- Turns three planets' push into torque at a gearbox's output. Depths from the machine's mounting face, positive toward the motor.
- Customer's end: 25 h7 x 50, tip at -55, M8 thread in the end.
- Two ball bearings, bore 35, inner-ring shoulder 48: the inner rings and their spacer run from -0.375 to 35.375. A 0.3 shim and a DIN 471 circlip hold them in front.
- Three planet pins, 15.99 across, on a 24 mm radius; the planets' washers start at depth 49.
- Fixed housing: a face at 35.5, a 78 bore from there to 39, gear tips on 82 from 44.
- The sun's 14.8 end stands at 49 and may creep 0.5 forward.
- 1,750 N at mid-shaft, 2,500 N endways, 192 N m peak. Each pin sees 2,670 N, 10.6 beyond depth 49.
- 1,000 a year.

A 25 mm shaft ends in a disc that must hold three pins. Turned from 76 bar, about three quarters of the steel would become swarf, so at 1,000 a year I forge it in 42CrMo4, temper it, then turn and grind it. One piece also means no joint has to carry 192 N m.

The disc is 76 x 13 and clears the bore round it by 1 mm. Its pin holes are fine-bored to 15.94, 0.05 under the pins, and 12 deep; a 4 mm vent lets the air out when the pins are pressed in. A recess of 18 x 2 leaves the sun room to creep.

The journal is ground to 35.01. Its 43 shoulder stays below the bearing's 48, so it touches only the inner ring. The most loaded step is at the root of the 25 end: 63 MPa of shear and 29 of bending, eased by a 0.8 fillet.

The part in CadQuery (millimetres):

```python
"""Output shaft. Origin: on the axis, in the plane of the mounting face."""

from math import radians, tan
import cadquery as cq

LEAD = 0.5  # lead-in chamfer
SMALL_LEAD = 0.3
RELIEF_W, RELIEF_DEPTH = 1.5, 0.2  # run-out for the grinding wheel at a shoulder
PITCH = {6: 1.0, 8: 1.25, 10: 1.5}  # ISO metric coarse
TAP_DRILL = {6: 5, 8: 6.8, 10: 8.5}
POINT_ANGLE = 140
OUTPUT_BEARING = dict(bore=35, d=72, w=17, inner=48, outer=60, rim=68, sunk=0, ball=11, balls=9)  # 6207-2RS C4
CAGE_BORE = 16
JOURNAL_OVER = 0.01  # k5 under an inner ring
NEEDLE_PLAY = 0.01  # off the pin
OUTPUT_CLIP = dict(t=1.5, groove=33, w=1.6, band=3.9, lug=5.6, hole=2.5)  # DIN 471, 35
MODULE = 1
SUN_TEETH, PLANET_TEETH, PLANETS = 12, 36, 3
ORBIT_R = MODULE * (SUN_TEETH + PLANET_TEETH) / 2
FIRST_PLANET = 270
FRONT_BEARING_AT = -0.5
WEB_T = 2
TAKE_UP = 0.25  # the spacer is ground to suit, for 1500 N of preload: 1750 N moves the planets 0.018 at 20 C, 0.027 at 60 C and 0.043 at 90 C
SPACER_T = WEB_T - TAKE_UP
SHIM_T = 0.3
SHAFT_D, SHAFT_L, SHAFT_REACH = 25, 50, 55
SHAFT_CHAMFER, SHAFT_FILLET = 0.8, 0.8
CENTRE_M, CENTRE_MOUTH, CENTRE_ANGLE = 8, 12.2, 60  # DIN 332-D
CENTRE_DEPTH = 19
SHOULDER_D = 43
CARRIER_D, CARRIER_T, CARRIER_GAP = 76, 13, 0.5
SUN_ROOM_D, SUN_ROOM_DEPTH = 18, 2
CARRIER_CENTRE = 5
PIN_D = CAGE_BORE - NEEDLE_PLAY
PIN_PRESS, PIN_SEAT_L, PIN_VENT_D = 0.05, 12, 4  # pressed to the floor of a vented hole, whose grip doesn't open at 192 N m
PIN_SEAT_D = PIN_D - PIN_PRESS
WEB_AT = FRONT_BEARING_AT + OUTPUT_BEARING["w"]
REAR_BEARING_AT = WEB_AT + WEB_T
CARRIER_ROOM_AT = REAR_BEARING_AT + OUTPUT_BEARING["w"]
FRONT_INNER_AT = FRONT_BEARING_AT + TAKE_UP / 2
SHIM_AT = FRONT_INNER_AT - SHIM_T
OUTPUT_CLIP_AT = SHIM_AT - OUTPUT_CLIP["t"]
SPACER_AT = FRONT_INNER_AT + OUTPUT_BEARING["w"]
REAR_INNER_AT = SPACER_AT + SPACER_T
SHOULDER_AT = REAR_INNER_AT + OUTPUT_BEARING["w"]
CARRIER_AT = CARRIER_ROOM_AT + CARRIER_GAP
CARRIER_BACK_AT = CARRIER_AT + CARRIER_T


def drill_depth(m, depth):
    """How deep the full diameter of the tap drill goes under a thread."""
    return round(depth + 3 * PITCH[m])


def drill_point(d):
    return d / 2 / tan(radians(POINT_ANGLE / 2))


def centre_depth(mouth):
    return mouth / 2 / tan(radians(CENTRE_ANGLE / 2))


journal, tip = OUTPUT_BEARING["bore"] + JOURNAL_OVER, -SHAFT_REACH
collar = tip + SHAFT_L
clip_r = OUTPUT_CLIP["groove"] / 2
relief_r = OUTPUT_BEARING["bore"] / 2 - RELIEF_DEPTH
sun_room_at = CARRIER_BACK_AT - SUN_ROOM_DEPTH

shaft = (
    cq.Workplane("XZ")
    .moveTo(0, tip)
    .lineTo(SHAFT_D / 2 - SHAFT_CHAMFER, tip)
    .lineTo(SHAFT_D / 2, tip + SHAFT_CHAMFER)
    .lineTo(SHAFT_D / 2, collar - SHAFT_FILLET)
    .tangentArcPoint((SHAFT_FILLET, SHAFT_FILLET))
    .lineTo(journal / 2 - SMALL_LEAD, collar)
    .lineTo(journal / 2, collar + SMALL_LEAD)
    # clip groove
    .lineTo(journal / 2, OUTPUT_CLIP_AT)
    .lineTo(clip_r, OUTPUT_CLIP_AT)
    .lineTo(clip_r, OUTPUT_CLIP_AT + OUTPUT_CLIP["w"])
    .lineTo(journal / 2, OUTPUT_CLIP_AT + OUTPUT_CLIP["w"])
    # grinding relief
    .lineTo(journal / 2, SHOULDER_AT - RELIEF_W)
    .lineTo(relief_r, SHOULDER_AT - RELIEF_W)
    .lineTo(relief_r, SHOULDER_AT)
    .lineTo(SHOULDER_D / 2, SHOULDER_AT)
    # carrier
    .lineTo(SHOULDER_D / 2, CARRIER_AT)
    .lineTo(CARRIER_D / 2 - LEAD, CARRIER_AT)
    .lineTo(CARRIER_D / 2, CARRIER_AT + LEAD)
    .lineTo(CARRIER_D / 2, CARRIER_BACK_AT - LEAD)
    .lineTo(CARRIER_D / 2 - LEAD, CARRIER_BACK_AT)
    # room for the sun, with a centre in its floor
    .lineTo(SUN_ROOM_D / 2, CARRIER_BACK_AT)
    .lineTo(SUN_ROOM_D / 2, sun_room_at)
    .lineTo(CARRIER_CENTRE / 2, sun_room_at)
    .lineTo(0, sun_room_at - centre_depth(CARRIER_CENTRE))
    .close()
    .revolve(360, (0, 0, 0), (0, 1, 0))
)

# tapped centre in the tip
core, core_end = TAP_DRILL[CENTRE_M], tip + drill_depth(CENTRE_M, CENTRE_DEPTH)
tapped_centre = (
    cq.Workplane("XZ")
    .polyline([
        (0, tip),
        (CENTRE_MOUTH / 2, tip),
        (CENTRE_M / 2, tip + centre_depth(CENTRE_MOUTH - CENTRE_M)),
        (CENTRE_M / 2, tip + CENTRE_DEPTH),
        (core / 2, tip + CENTRE_DEPTH),
        (core / 2, core_end),
        (0, core_end + drill_point(core)),
    ])
    .close()
    .revolve(360, (0, 0, 0), (0, 1, 0))
)
shaft = shaft.cut(tapped_centre)

# vented pin seats
shaft = (
    shaft.faces(">Z").workplane(origin=(0, 0, 0))
    .polarArray(ORBIT_R, FIRST_PLANET, 360, PLANETS)
    .cskHole(PIN_SEAT_D, PIN_SEAT_D + 2 * SMALL_LEAD, 90, depth=PIN_SEAT_L)
    .polarArray(ORBIT_R, FIRST_PLANET, 360, PLANETS)
    .hole(PIN_VENT_D, CARRIER_T)
)

result = shaft
```
